When we pull the hull tube off, the forward electronics rack sticks out from its bulkhead like a shelf. Two rails, one each side, carry most of it. Design that rail; 24 a year.

Lengths start at the bulkhead's seat. A ring 6 thick lies there, with two M4 screws for each rail, 14 above and 14 below its centre line. An end disc sits against the rail at 443, with one M4 screw on the centre line. A tray lies on top, 20 above the centre line, with M4 screws at 30 and 430.

The rail's centre is 65 from the hull's axis sideways and 18 below it. Inboard, battery cradles reach 57.5 from the axis. Outboard is the tube's bore of 169.

The loaded rack weighs about 6 kg, spread along it. The end disc has only 1 mm of room in the tube, so the free end must sag clearly less. Dry air; cables should get through from the side.

Sag decides the section. Each rail carries 30 N over 443 mm. A plate 8 thick and 40 deep sags 30 × 443³ / (8 × 69,000 × 42,700) = 0.11 mm, slightly more with its slots. A 10 mm square bar would sag over 5 mm and the tube would not go on.

The depth also sets the two root screws 28 apart. The rack's moment pulls with about 6,600 / 28 = 240 N on the upper one, which M4 carries easily.

Five slots of 60 × 16 lie along the middle, where they cost little stiffness. They save weight and pass cables. Above and below them 12 mm of metal remains.

The rail is 437 long and laser cut from 6061-T6 plate. Its ends and top edge are then drilled and tapped M4: 11.5 deep at the root, 8.5 elsewhere. With 8 mm of thickness the threads have 2 mm of metal on each side. Anodising finishes it.

The part in FreeCAD (millimetres):

```python
"""Forward top rail."""

import FreeCAD as App
import Part
from FreeCAD import Vector

SECTION_X = 1236
FORWARD_X = 1357
BULKHEAD_X = 1910
PITCH = {3: 0.5, 4: 0.7, 5: 0.8, 6: 1, 10: 1.5}
FACE_THREAD = 11.5
SHORT_THREAD = 8.5


def facing(x, spots, way):
    """Places at (y, z) on a face across X, with the way to drill. The face looks along +X, away from the bulkhead (way 1), or along -X (-1)."""
    return [(Vector(x, y, z), Vector(-way, 0, 0)) for y, z in spots]


SPIGOT = 42
LONG_SPIGOT = 86
SECTION_L = FORWARD_X - SECTION_X
SECTION_END = SECTION_L + SPIGOT
FORE_RACK_X = BULKHEAD_X - SPIGOT
RING_T = 6
DISC_T = 10
BEAM_T, BEAM_H, BEAM_SCREW_PITCH = 8, 40, 28  # the top rails are deep, and carry a loaded rack while its tube is off
BEAM_SLOT, BEAM_SLOT_PITCH, FIRST_BEAM_SLOT = (60, 16), 70, 70
BUS_GAP = 10
BRIDGE_T = 6
BUS_SPAN = DISC_T + BUS_GAP + BRIDGE_T
BRIDGES_X = (SECTION_X - LONG_SPIGOT, SECTION_X + SECTION_END)
TRAY_SCREW_IN = 12
# measured from the bulkhead's seat
RACK_LENGTH = FORE_RACK_X - BUS_SPAN - BRIDGES_X[1]
RACK_TRAYS = ((18, 442),)


def tapped(places, size, depth):
    """Blind threads, drilled two pitches deeper."""
    cutters = []
    for point, direction in places:
        cutters.append(Part.makeCylinder(size / 2, depth, point, direction))
        cutters.append(Part.makeCylinder((size - PITCH[size]) / 2, depth + 2 * PITCH[size], point, direction))
    return cutters


def both(size):
    return -size / 2, size / 2


def tray_screws(trays):
    return [u for start, end in trays for u in (start + TRAY_SCREW_IN, end - TRAY_SCREW_IN)]


def beam_slot(u):
    length, width = BEAM_SLOT
    r = width / 2
    a = length / 2 - r
    y = -BEAM_T / 2
    wire = Part.Wire([
        Part.LineSegment(Vector(u - a, y, -r), Vector(u + a, y, -r)).toShape(),
        Part.Arc(Vector(u + a, y, -r), Vector(u + a + r, y, 0), Vector(u + a, y, r)).toShape(),
        Part.LineSegment(Vector(u + a, y, r), Vector(u - a, y, r)).toShape(),
        Part.Arc(Vector(u - a, y, r), Vector(u - a - r, y, 0), Vector(u - a, y, -r)).toShape(),
    ])
    return Part.Face(wire).extrude(Vector(0, BEAM_T, 0))


def top_rail_threads(length, trays):
    """For the ring; and for the trays and the end disc."""
    return (facing(RING_T, [(0, z) for z in both(BEAM_SCREW_PITCH)], -1),
            [(Vector(u, 0, BEAM_H / 2), Vector(0, 0, -1)) for u in tray_screws(trays)] + facing(length, [(0, 0)], 1))


root, others = top_rail_threads(RACK_LENGTH, RACK_TRAYS)
rail = Part.makeBox(RACK_LENGTH - RING_T, BEAM_T, BEAM_H, Vector(RING_T, -BEAM_T / 2, -BEAM_H / 2))
slots = [beam_slot(u) for u in range(FIRST_BEAM_SLOT, RACK_LENGTH - BEAM_SLOT_PITCH // 2, BEAM_SLOT_PITCH)]
for cutter in slots + tapped(root, 4, FACE_THREAD) + tapped(others, 4, SHORT_THREAD):
    rail = rail.cut(cutter)

result = rail
Part.show(result)
```
